Two runners carry a 50 kg spraying drone on the ground, one on each side. This is the runner.
- Two legs meet it 150 mm before and behind its middle. Their clamps are bored for 18 mm and reach 28 mm outward from the leg's axis.
- Each clamp has an M4 bolt through the runner, 170 mm from the middle and 16° from level.
- A rubber foot with a 17.5 mm bore, 45 mm deep, is pushed over each end and reaches 13 mm past it. The feet alone touch the ground.
- The feet must stand at least 500 mm apart, inside to inside.
- Hard landing: 250 N up at each foot.
- Mud, spray chemicals, hosing.
- 40,000 a year.

A straight runner with two holes needs no tool of its own: I saw it from 18 x 1.5 mm tube in 6061-T6 and drill it in a jig.

The feet set the length. At 600 mm overall, with 45 mm of each end inside the rubber, the feet's inner ends stand 510 mm apart.

The overhang sets the wall. The foot's middle lies about 114 mm outside the clamp bolt, so a hard landing gives 250 x 0.114 = 28.5 N·m there. On roughly 290 mm³ that is just under 100 MPa. If the drone lands on two feet only, it doubles, and 6061-T6 still does not yield. The 4.5 mm bolt holes run only 16° from level through the tube, close to the neutral axis, where they cost little strength. Paint protects the outside.

The part in build123d (millimetres):

```python
"""Skid. X runs along it from its middle; Z runs along its bolts, which lie 16 degrees from level on the drone."""

import math
from collections import namedtuple
from build123d import *

BOTH = (1, -1)
BEAM_Z = 490
GEAR_X = -33
LEG_PITCH = 108
LEG_Y = 155.5
LEG_RAKE = 5
LEG_SPLAY = 16
LEG_KNEE = -150
PIPE_WALL = 1.5
SKID_Z = 15
SKID_D = 18
SKID_L = 600
TEE_RUN_BOLT = -20
Z = Vector(0, 0, 1)
CUT = Mode.SUBTRACT
Hole = namedtuple("Hole", "at along d depth tap tap_depth ream pitch", defaults=(0, 0, 0, 0))


def tan(degrees):
    return math.tan(math.radians(degrees))


def cos(degrees):
    return math.cos(math.radians(degrees))


def outline(corners, inset=0.0):
    """A sketch through the corners, each rounded by its radius, with every side moved in by inset."""
    points = [Vector(c[0], c[1]) for c in corners]
    hand = math.copysign(1, sum(a.cross(b).Z for a, b in zip(points, points[1:] + points[:1])))
    if hand < 0:
        return outline(corners[::-1], inset)
    bends = []
    for k, corner in enumerate(corners):
        a, b = (points[k] - points[k - 1]).normalized(), (points[(k + 1) % len(points)] - points[k]).normalized()
        at = points[k] + Z.cross(a + b) * (inset / (1 + a.dot(b)))
        turn = math.atan2(a.cross(b).Z, a.dot(b))
        r = max(corner[2] - math.copysign(1, turn) * inset, 0.4) if corner[2:] and corner[2] else 0
        back = r * math.tan(abs(turn) / 2)
        bends.append((at - a * back, at + (b - a).normalized() * (r / math.cos(turn / 2) - r), at + b * back) if r else (at,))
    with BuildSketch() as sketch:
        with BuildLine():
            for bend, following in zip(bends, bends[1:] + bends[:1]):
                if len(bend) > 1:
                    ThreePointArc(*bend)
                Line(bend[-1], following[0])
        make_face()
    return sketch.face()


def turned(profile, on=Plane.XY, mode=Mode.ADD):
    """A revolve of the points (radius, height) about the plane's normal."""
    revolve(Plane(on.origin, on.x_dir, -on.y_dir) * outline(profile), Axis(on.origin, on.z_dir), mode=mode)


def drill(holes):
    """Drilled holes with their 118 degree points; threads and reamed sizes at full diameter."""
    for h in holes:
        r = (h.ream or h.d) / 2
        mouth = [(h.tap / 2, 0), (h.tap / 2, h.tap_depth), (r, h.tap_depth)] if h.tap else [(r, 0)]
        turned([(0, 0), *mouth, (r, h.depth), (0, h.depth + r * tan(31))], Plane(Vector(h.at), z_dir=h.along), CUT)


def point(frame, x, y=0.0, z=0.0):
    return (frame * Pos(x, y, z)).position


def leg_frame(end, side):
    """Origin on the leg at the beam's middle height, y outward."""
    return Pos(GEAR_X + end * LEG_PITCH, side * LEG_Y, BEAM_Z) * Rot(Y=-end * LEG_RAKE) * Rot(Z=90 - 90 * side)


def on_leg(height):
    """The point of a leg's axis, in its own frame, that stands so high above the floor."""
    z = (height - BEAM_Z) / cos(LEG_RAKE)
    return Vector(0, max(LEG_KNEE - z, 0) * tan(LEG_SPLAY), z)


SKID_AT = point(leg_frame(1, 1), *on_leg(SKID_Z))
SKID_HOLES = [Hole((s * (SKID_AT.X - GEAR_X - TEE_RUN_BOLT), 0, SKID_D / 2), -Z, 4.5, SKID_D + 1) for s in BOTH]
d = SKID_D
wall = PIPE_WALL
start = -SKID_L / 2
end = SKID_L / 2
holes = SKID_HOLES
on = Plane.YZ

with BuildPart() as pipe:
    with BuildSketch(on.offset(start)):
        Circle(d / 2)
        Circle(d / 2 - wall, mode=CUT)
    extrude(amount=end - start)
    drill(holes)

result = pipe.part
```
